On top of a tool's 22 mm wide lid, a spring-loaded plunger needs a cover that also backs its spring, which presses with 0.8 to 1.3 N. With the spring's axis and the lid's top face as datums (mm): the spring, 2.6 outside and 2 inside, must be stopped 3.7 up; the plunger's head, 7.6 × 12.6, centred 1 ahead and 0.5 right, rises from 1.3 to the same 3.7; a lip on the lid, 2 high, runs across from 11.4 to 12.8 ahead; an M2 thread lies 10.3 behind, and a ridge 19 behind. The top carries a label, 18.3 × 19.3 × 0.3 with a notch of 3.3 radius round the thread's axis, may be 10 up at most, and is touched at every use; 20,000 a year.

The load is little over 1 N, so a moulded ABS cap will do, held by a single M2 cap screw. Its front edge steps over the lid's lip with 0.2 mm of play, which locates it and keeps it from turning.

The hollow's ceiling is 3.7 mm above the lid, so the cap is also the plunger's upper stop. A tapered peg, 1.2 mm long and at most 1.6 mm across, centres the spring.

Above the ceiling come 1.5 mm of wall and the 0.3 mm recess for the label, which puts the top at 5.5 mm. The side walls are 1.5 mm too.

The screw sits in a well open to the rear, on 3.3 mm of solid plastic, with its head just below the top face. The hollow goes round this block. Walls have 1° of draft, and the hollow 2°. The step's upright face behind the lip, 2.2 mm high, and the screw's hole, 3.3 mm long, are drawn with none; both must get 1° too, opening downwards, before the mould is made.

The part in FreeCAD (millimetres):

```python
"""Lid cap, placed as on the tool: x runs to the right, y to the rear and z up.

The brief's datums lie at x 43, y 25 (the spring's axis) and z 44.5 (the lid's top face).
"""

import math

import FreeCAD as App
import Part
from FreeCAD import Vector

EDGE = 0.5  # chamfer on the cap's upper side edges
M2_CLEAR = 2.4
DRAFT, GAP = 1, 0.2  # the taper of moulded walls and the play at the lid's lip


def span(middle, size):
    return middle - size / 2, middle + size / 2


LID_X = (32, 54)
LID_TOP = 44.5
LID_MID = sum(LID_X) / 2
LIP_Y, LIP_TOP = (12.2, 13.6), 46.5
CAP_TOP, CAP_REAR, CAP_WALL = 50, 39, 1.5  # the cap covers the plunger's spring
CAP_SIDE = [(CAP_REAR, LID_TOP), (36.2, CAP_TOP), (14.2, CAP_TOP), (13, 48.3), (LIP_Y[0], LIP_TOP + GAP),
            (LIP_Y[1] + GAP, LIP_TOP + GAP), (LIP_Y[1] + GAP, LID_TOP)]
LABEL_X, LABEL_Y, LABEL_T, LABEL_NOTCH, LABEL_R = span(LID_MID, 18.3), (15.6, 34.9), 0.3, 3.3, (1, 0.6)
CAP_CEILING = CAP_TOP - LABEL_T - CAP_WALL
TOP_SCREW, TOP_SCREW_Z, TOP_SCREW_R = (LID_MID, 35.3), 47.8, 2.3
SPRING_AT = (LID_MID, 25)
UP = Vector(0, 0, 1)


def polygon_face(points):
    return Part.Face(Part.makePolygon(points + points[:1]))


def label_body(gap=0):
    x, y = TOP_SCREW
    body = Part.makeBox(
        LABEL_X[1] - LABEL_X[0] + 2 * gap,
        LABEL_Y[1] - LABEL_Y[0] + 2 * gap,
        LABEL_T,
        Vector(LABEL_X[0] - gap, LABEL_Y[0] - gap, CAP_TOP - LABEL_T),
    )
    corners = [e for e in body.Edges if e.BoundBox.ZLength > LABEL_T / 2]
    body = body.makeFillet(LABEL_R[0] + gap, corners)
    body = body.cut(Part.makeCylinder(LABEL_NOTCH - gap, LABEL_T + 2, Vector(x, y, CAP_TOP - LABEL_T - 1)))
    notch_ends = [
        e for e in body.Edges
        if e.BoundBox.ZLength > LABEL_T / 2 and abs(e.CenterOfMass.x - x) < 4 and abs(e.CenterOfMass.y - y) < 1
    ]
    return body.makeFillet(LABEL_R[1] + gap, notch_ends)


def tapered_prism(points, radius, height, taper):
    """Prism on a counterclockwise, square-cornered outline, with rounded corners and walls that lean inwards."""
    inset = height * math.tan(math.radians(taper))
    sides = []
    for a, b, c in zip(points[-1:] + points[:-1], points, points[1:] + points[:1]):
        u, v = (b - a).normalize(), (c - b).normalize()
        rise = UP * height + UP.cross(u) * inset
        start, end = a + u * radius, b - u * radius
        sides.append(Part.makeLine(start, end).extrude(rise))
        sides.append(Part.makeLine(end, end + rise).revolve(end + v * radius, u.cross(v), 90))
    ends = []
    for z in (points[0].z, points[0].z + height):
        rim = [e for side in sides for e in side.Edges if abs(e.CenterOfMass.z - z) < 0.01]
        ends.append(Part.Face(Part.Wire(rim)))
    return Part.makeSolid(Part.makeShell(sides + ends))


# the side profile, between walls that lean inwards from the lid
lean = (CAP_TOP - LID_TOP) * math.tan(math.radians(DRAFT))
walls = polygon_face([
    Vector(LID_X[0], 0, LID_TOP),
    Vector(LID_X[1], 0, LID_TOP),
    Vector(LID_X[1] - lean, 0, CAP_TOP),
    Vector(LID_X[0] + lean, 0, CAP_TOP),
]).extrude(Vector(0, CAP_REAR + 1, 0))
cap = polygon_face([Vector(LID_X[0], y, z) for y, z in CAP_SIDE]).extrude(Vector(LID_X[1] - LID_X[0], 0, 0))
cap = cap.common(walls)
side_edges = [
    e for e in cap.Edges
    if abs(e.CenterOfMass.x - LID_MID) > 5 and e.CenterOfMass.z > LIP_TOP + 0.5 and e.CenterOfMass.y < TOP_SCREW[1]
]
cap = cap.makeChamfer(EDGE, side_edges)

label = label_body(0.15)
cap = cap.cut(label)

x, y = TOP_SCREW
slot_depth = CAP_TOP - TOP_SCREW_Z
slot_r = TOP_SCREW_R + slot_depth * math.tan(math.radians(DRAFT))
slot_at = Vector(x, y, TOP_SCREW_Z)
slot_end = Part.makeCone(TOP_SCREW_R, slot_r, slot_depth, slot_at, UP, 180).rotated(slot_at, UP, 180)
slot = polygon_face([
    Vector(x - TOP_SCREW_R, y, TOP_SCREW_Z),
    Vector(x + TOP_SCREW_R, y, TOP_SCREW_Z),
    Vector(x + slot_r, y, CAP_TOP),
    Vector(x - slot_r, y, CAP_TOP),
]).extrude(Vector(0, 6, 0)).fuse(slot_end).removeSplitter()
screw = Part.makeCylinder(M2_CLEAR / 2, TOP_SCREW_Z - LID_TOP, Vector(x, y, LID_TOP))
cap = cap.cut(slot).cut(screw)

# the hollow round the plunger's head, and the peg for its spring
x0, x1, y0, boss = LID_X[0] + CAP_WALL, LID_X[1] - CAP_WALL, LIP_Y[1] + CAP_WALL, TOP_SCREW_R + CAP_WALL
hollow = [(x0, y0), (x1, y0), (x1, y), (x + boss, y), (x + boss, y - boss), (x - boss, y - boss), (x - boss, y), (x0, y)]
cap = cap.cut(tapered_prism([Vector(px, py, LID_TOP) for px, py in hollow], 1, CAP_CEILING - LID_TOP, 2 * DRAFT))
peg = Part.makeCone(0.7, 0.8, 1.2, Vector(*SPRING_AT, CAP_CEILING - 1.2))
cap = cap.fuse(peg).removeSplitter()

result = cap
Part.show(result)
```
